Design the bracket that carries a robot finger at its knuckle. Two per hand, 400 a year.

Datum is the knuckle axis: x along it, y toward the back of the hand, z toward the fingertip.
- The finger's root turns on a 2 mm pin on the axis. It measures 7.7 over its bush flanges and has a 2.7 mm hub radius.
- A second 2 mm pin at y 2.96, z 3.78 anchors a link between the root's cheeks. Both pins are 12 long, with one end reduced to 1.5 for riveting.
- The palm frame offers a flat seat at y 5, 15.1 wide. It ends in a ledge at z -16.5 that stands 0.7 proud. Two M2.5 screws come from behind at z -13.3 and -7.4.
- In front, the finger's drive sweeps up to y -2 below z -11.

The straight finger presses the knuckle pin down with 270 N while the link pulls its anchor up with 130 N. Dry, indoors.

Nearly half of the knuckle pin's load closes inside the bracket: 270 N down less 130 N up leaves 140 N for the frame. The bracket's square foot stands on the ledge, at 140 / (12 × 0.7) = 17 MPa, so the two screws need not carry it in shear.

Above z -4.5 the block becomes a fork. Its 7.8 gap leaves 0.1 end play over the flanges, and the 12 mm pins give two cheeks of 2.1. The pin's thin end presses hardest: 135 / (1.5 × 2.1) = 43 MPa, which 7075-T6 bears easily.

Each pin hole is reamed to 2 in one cheek. In the other it is drilled 1.5 and countersunk, so the pin's shoulder stops there and the rivet lies flush. The fork floor clears the finger's hub by 1.8.

The foot's front face is at y -1.3, clear of the drive. The bracket is milled from one block, with both cheeks drilled in one setting so that the holes line up.

The part in build123d (millimetres):

```python
"""Knuckle bracket."""

import math
from collections import namedtuple
from build123d import *

def polar(radius, angle, centre=(0, 0)):
    return centre[0] + radius * math.cos(math.radians(angle)), centre[1] + radius * math.sin(math.radians(angle))


PIN_D = 2  # H7, in forks, bushes and eyes; those of the links too, since reamers begin at 2
RIVET_D = 1.5
RIVET_HEAD_D = 2.2
SLOT_W = 2.1
FRAME_W, CRANK_W, HEAD_W = 8, 7.3, 4.9  # the finger root's width: in its sleeve, at the knuckle, at its upper joint
BUSH_FLANGE_T = 0.2
END_PLAY, LEAD_IN = 0.1, 0.3
FORK_GAP = HEAD_W + 2 * BUSH_FLANGE_T + END_PLAY
KNUCKLE_GAP, KNUCKLE_W = CRANK_W + 2 * BUSH_FLANGE_T + END_PLAY, 12
CORNER_R = 1
SPRING_SLOT_W = 4.5
KNUCKLE_Y = 7
ANCHOR_1 = polar(4.8, 52)
TONGUE_W = 7
Pin = namedtuple("Pin", "name length gap")
PINS = KNUCKLE_PIN, JOINT_PIN, ANCHOR_PIN, HOOK_PIN = (
    Pin("Knuckle pin", KNUCKLE_W, KNUCKLE_GAP), Pin("Joint pin", FRAME_W, FORK_GAP), Pin("Anchor pin", HEAD_W, SLOT_W), Pin("Hook pin", TONGUE_W, SPRING_SLOT_W),
)
SEAT_Y = 12
BRACKET_FRONT, BRACKET_FROM, BRACKET_FORK_FLOOR, BRACKET_HUB_R, BRACKET_SCREWS = -1.3, -16.5, -4.5, 3, (-13.3, -7.4)
BACKWARD = Rot(-90, 0, 0)
FAR = 60


def contour(*wheels):
    """The face inside a belt that runs counter-clockwise round wheels (x, y, radius); a negative radius is a hollow, 0 a corner."""
    normals = []
    for (x0, y0, r0), (x1, y1, r1) in zip(wheels, wheels[1:] + wheels[:1]):
        normals.append(math.degrees(math.atan2(y1 - y0, x1 - x0) - math.acos((r0 - r1) / math.hypot(x1 - x0, y1 - y0))))
    edges = []
    for k, (x, y, r) in enumerate(wheels):
        first, last, (x1, y1, r1) = normals[k - 1], normals[k], wheels[(k + 1) % len(wheels)]
        if r:
            turn = (last - first) % 360 - 360 * (r < 0)
            edges.append(Edge.make_three_point_arc(*(polar(r, first + turn * share, (x, y)) for share in (0, 0.5, 1))))
        edges.append(Edge.make_line(polar(r, last, (x, y)), polar(r1, last, (x1, y1))))
    return Face(Wire(edges))


def block(x, y, z):
    """A box between two values on each axis."""
    return Solid.make_box(x[1] - x[0], y[1] - y[0], z[1] - z[0], Plane((x[0], y[0], z[0])))


def both(width):
    return -width / 2, width / 2


def post(place, d, start, end):
    """A round bar along the Z of place."""
    return Solid.make_cylinder(d / 2, end - start, Plane(place * Pos(0, 0, start)))


def deep(x, z, d, front, back):
    """A round bar through the depth of the palm."""
    return post(Pos(x, 0, z) * BACKWARD, d, front, back)


def rivet_hole(point, pin, side=-1):
    """Reamed in the cheek on that side, where the pin goes in; drilled and countersunk in the other."""
    far = Pos(-side * pin.length / 2, *point) * Rot(0, -side * 90, 0)
    return post(far, PIN_D, -FAR, -pin.length / 2) + post(far, RIVET_D, -pin.length / 2, 0) + lead_in(far, RIVET_D, (RIVET_HEAD_D - RIVET_D) / 2)


def lead_in(place, d, size=LEAD_IN):
    """The chamfer at the mouth of a bore that opens along the Z of place."""
    return Solid.make_cone(d / 2 - 0.1, d / 2 + size + 0.1, size + 0.2, Plane(place * Pos(0, 0, -size - 0.1)))


FOOT_Y = SEAT_Y - KNUCKLE_Y  # the frame's seats, seen from a knuckle


def knuckle_bracket(anchor, *top):
    """top: the wheels of its side view between its back and its hub."""
    with BuildPart() as bracket:
        with BuildSketch(Plane.YZ):
            add(contour(
                (BRACKET_FRONT + CORNER_R, BRACKET_FROM + CORNER_R, CORNER_R), (FOOT_Y, BRACKET_FROM, 0), *top,
                (0, 0, BRACKET_HUB_R), (BRACKET_FRONT - BRACKET_HUB_R, BRACKET_FORK_FLOOR - 1, -BRACKET_HUB_R),
            ))
        extrude(amount=KNUCKLE_W / 2, both=True)
        add(block(both(KNUCKLE_GAP), (-FAR, FAR), (BRACKET_FORK_FLOOR, FAR)), mode=Mode.SUBTRACT)
        add([rivet_hole(point, KNUCKLE_PIN, 1) for point in ((0, 0), anchor)] + [deep(0, z, 2.5, -FAR, FAR) for z in BRACKET_SCREWS], mode=Mode.SUBTRACT)
    return bracket.part


result = knuckle_bracket(ANCHOR_1, (*ANCHOR_1, FOOT_Y - ANCHOR_1[0]))
```
